- Sits on the motor shaft of a scroll vacuum pump, balances the couple between the orbiting mass and the front weight opposite it, and drives the crankshaft through a flexible coupling.
- Unbalance needed: about 7 kg·mm, toward 270° seen along the shaft.
- Motor shaft: 19 mm, with a 6 mm key at 90° whose top is 12 mm from the axis.
- Coupling: three rubber bushes with 6 mm bores on radius 23, at 35°, 145° and 270°. They start 2 mm in front of this part and are 12 mm deep.
- Room: a bore of radius 65; 14.5 mm axially between a ring of screw heads and the motor's face.
- Torque 3.1 N·m at 1,725 rpm, in air, beside a warm motor.
- It must not work loose along the shaft.

The room is short and wide, so the weight is a flat plate: 12 mm mild steel, laser cut, then bored, reamed, broached and tapped.

A half disc of radius 52 on a round hub of radius 30 gives 2/3 × (52³ − 30³) × 12 × 7.85e-6 = 7.1 kg·mm. At 1,725 rpm it pulls with about 230 N. Steel keeps it this small, and leaves 13 mm to the bore around it.

The hub radius comes from the coupling: 6 mm holes on radius 23 keep 4 mm of metal outside them. They are reamed to 5.97 mm, so that dowel pins press in and serve as the drive pins. Each carries only 3.1 / (3 × 0.023) = 45 N.

The bore is 19.02 mm with a keyway. An M5 set screw through the light side bears on the key and holds the plate along the shaft.

The model, in build123d:

```python
"""Rear weight."""

import math
from build123d import *

DOWEL_TIGHT = 5.97
SHAFT_D = 19
KEY_W = 6
KEYWAY_H = 2.8
REAR_WEIGHT = (SHAFT_D + 0.02, 30, 52, 12)
SLIP = 0.04
DRIVE_R = 23
DRIVE_ANGLES = (90, 215, 325)
FRONT_BOLTS = 88
REAR_BOLTS = 52
TIMING_ANGLES = (30, 150)
CUT = Mode.SUBTRACT


def polar(r, angle):
    return r * math.cos(math.radians(angle)), r * math.sin(math.radians(angle))


FRONT_PINS, REAR_PINS, DRIVE_PINS = ([polar(r, a) for a in angles] for r, angles in ((FRONT_BOLTS, TIMING_ANGLES), (REAR_BOLTS, TIMING_ANGLES), (DRIVE_R, DRIVE_ANGLES)))
WEIGHT_PINS = [(-x, -y) for x, y in DRIVE_PINS]


def outline(*points, mirrored=False):
    """A face through points; a pair of points is an arc through the first to the second. mirrored adds the half beyond x = 0."""
    with BuildSketch() as sketch:
        with BuildLine():
            here = points[0]
            for step in points[1:] if mirrored or points[-1][-1] == here else (*points[1:], here):
                here = (ThreePointArc(here, *step) if isinstance(step[0], tuple) else Line(here, step)) @ 1
            if mirrored:
                mirror(about=Plane.YZ)
        make_face()
    return sketch.face()


def turned(*points):
    """An outline of (radius, z), revolved."""
    with BuildPart() as body:
        with BuildSketch(Plane.XZ):
            add(outline(*points))
        revolve(axis=Axis.Z)
    return body.part


def raised(face, z0, z1, draft=0):
    """A face extruded from z0 to z1, narrowing by draft on the way."""
    with BuildPart() as body:
        extrude(face, abs(z1 - z0), taper=draft)
    return (body.part if body.part.center().Z * (z1 - z0) > 0 else body.part.mirror(Plane.XY)).translate((0, 0, z0))


def pegs(d, z0, z1, places=((0, 0),), draft=0):
    """Round bosses or holes, d across at z0, narrowing by draft toward z1."""
    peg = turned((0, z0), (d / 2, z0), (d / 2 - abs(z1 - z0) * math.tan(math.radians(draft)), z1), (0, z1))
    return [Pos(*place) * peg for place in places]


def oblong(x0, x1, y0, y1, r=0):
    with BuildSketch() as sketch:
        with Locations(((x0 + x1) / 2, (y0 + y1) / 2)):
            RectangleRounded(abs(x1 - x0), abs(y1 - y0), r) if r else Rectangle(abs(x1 - x0), abs(y1 - y0))
    return sketch.face()


def facing(point, way):
    return Plane(point, z_dir=way).location


def hub_keyway(bore, length):
    return raised(oblong(-(KEY_W + SLIP) / 2, (KEY_W + SLIP) / 2, 0, bore / 2 + KEYWAY_H), 0, length)


def weight_face(hub, radius):
    with BuildSketch() as sketch:
        add(outline((radius, 0), ((0, -radius), (-radius, 0))))
        Circle(hub)
        fillet([v for v in sketch.vertices() if abs(v.Y) < 0.1], 3)
    return sketch.face()


def weight(bore, hub, radius, thick):
    with BuildPart() as body:
        extrude(weight_face(hub, radius), thick)
        Hole(bore / 2)
        with Locations(facing((0, 0, thick / 2), (0, 1, 0))):
            add(pegs(5, 0, radius), mode=CUT)
    return body.part


with BuildPart() as body:  # keyed to the motor, it is the driving half of the coupling
    add(weight(*REAR_WEIGHT))
    add([hub_keyway(SHAFT_D, REAR_WEIGHT[3]), *pegs(DOWEL_TIGHT, 0, REAR_WEIGHT[3], WEIGHT_PINS)], mode=CUT)

result = body.part
```
